Concrete rebound must be kept off a telescopic boom by covers that slide over one another; this is the third of four. It is fixed to a collar with edges 133 mm either side of centre and M6 threads 40 and 65 mm above the tube's axis. On this collar and the two behind, a hose hanger's arm sticks out to the left beyond the cover, with its top 22 mm below that axis; the cover's edge must stay above it. The cover behind, 249 mm wide outside with a roof 300.5 mm above that axis and 45° shoulders, ends 965 mm behind the collar's middle when the boom is out and 165 when in. Between them go 8 mm plastic guides: two with screws 40 mm apart and two strips 220 mm long with screws 200 apart. The cover behind has such strips too: their screw heads stand out of its shoulders, 16 mm up the slope from the middle, and these strips must pass beside them. The next cover, 287 mm wide inside with its roof at 319.5, slides over this one. The shop's brake folds 1,250 mm. 25 a year.

Length comes first. At the brake's full 1,250 mm, with its screws 15 mm from the front edge, the cover still overlaps the one behind by 270 mm when the boom is out. That holds the whole 220 mm strip.

The section repeats the neighbour's five sides, with sides and roof 10.5 mm further out. It is 270 mm wide, with its roof 311 mm above the tube's axis. Less 2 mm of sheet, that leaves 8.5 mm at the sides and 9 at the shoulders for 8 mm guides, so 0.5 to 1 mm of play. The next cover has the same 8.5 mm outside. The lower edge is 17 mm below the axis, 5 mm above the hangers' arms. The strips lie 16 mm down the slope from the shoulder's middle, 32 mm from the line of the screws behind.

Four bends in one sheet make it stiff enough in 2 mm DC01, and the open underside lets it drop over the boom from above and sheds what gets in. All holes are cut by laser in the flat: four for the collar and eight for the guides near the rear edge. Powder coating follows.

The part in CadQuery (millimetres):

```python
"""Second cover. Its rear edge is x = 0 and its front is towards +x; the tube's axis lies at y = 0, z = 150."""

import math
import cadquery as cq

CLEAR = {4: 4.5, 5: 5.5, 6: 6.6, 8: 9, 10: 11, 12: 13.5, 16: 17.5, 20: 22}
SIDES = (-1, 1)  # right, left
STAGE = 980
COLLAR_T = 20
FRONTS = [1180, 1180 + STAGE, 1180 + 2 * STAGE, 4180]
COVER_T = 2
COVER_STEP = 10.5
COVER_HALF = 114
COVER_LOW = 133
COVER_TOP = 440
COVER_ROOF = 48
COVER_L = 1250
COVER_X = (10, 915, 915 + STAGE, 915 + 2 * STAGE)
COVER_BOLT_Z = (190, 215)
GLIDE, GLIDE_Z, STRIP, STRIP_SHIFT = (50, 40, 40), 185, (125, 200, 20), 16  # middle, span of the screws, width; strips are staggered to pass the screws behind
COLLAR_X = [front + COLLAR_T * side / 2 for front, side in zip(FRONTS, (-1, -1, -1, 1))]  # the middles of collars and tip plate


def inside(k):
    """Half the inner width of cover k."""
    return COVER_HALF + k * COVER_STEP - COVER_T


def roof_line(half, low, top, roof):
    crease = top - (half - roof)
    return [(half, low), (half, crease), (roof, top), (-roof, top), (-half, crease), (-half, low)]


def cover_line(k):
    grow = k * COVER_STEP
    return roof_line(COVER_HALF + grow, COVER_LOW, COVER_TOP + grow, COVER_ROOF + 5 * k)


def glide_places(k):
    """Each glide inside cover k: its frame on the sheet (z outward), and half the span of its screws."""
    (half, crease), (roof, top) = cover_line(k)[1:3]
    lean, shift = math.sqrt(0.5), STRIP_SHIFT * (-1) ** k
    y, z = (half + roof) / 2 + lean * (shift - COVER_T), (crease + top) / 2 - lean * (shift + COVER_T)
    sides = [(cq.Plane((GLIDE[0], s * inside(k), GLIDE_Z), (1, 0, 0), (0, s, 0)), GLIDE[1] / 2) for s in SIDES]
    return sides + [(cq.Plane((STRIP[0], s * y, z), (1, 0, 0), (0, s, 1)), STRIP[1] / 2) for s in SIDES]


k = 2
length = COVER_L
fixed = [COLLAR_X[2] - COVER_X[2]]

# the folded sheet, open below and at both ends
cover = (
    cq.Workplane("YZ")
    .polyline(cover_line(k))
    .close()
    .extrude(length)
    .edges("|X and (not <Z)")
    .fillet(3 + COVER_T)
    .faces("<X or >X or <Z")
    .shell(-COVER_T)
)

# bolt holes through both sides
cover = cover.cut(
    cq.Workplane("XZ")
    .pushPoints([(x, z) for x in fixed for z in COVER_BOLT_Z])
    .circle(CLEAR[6] / 2)
    .extrude(200, both=True)
)

# screw holes of the glides and strips
for seat, half in glide_places(k):
    cover = cover.cut(
        cq.Workplane(seat)
        .workplane(offset=-1)
        .pushPoints([(s * half, 0) for s in SIDES])
        .circle(CLEAR[6] / 2)
        .extrude(COVER_T + 2)
    )

result = cover
```
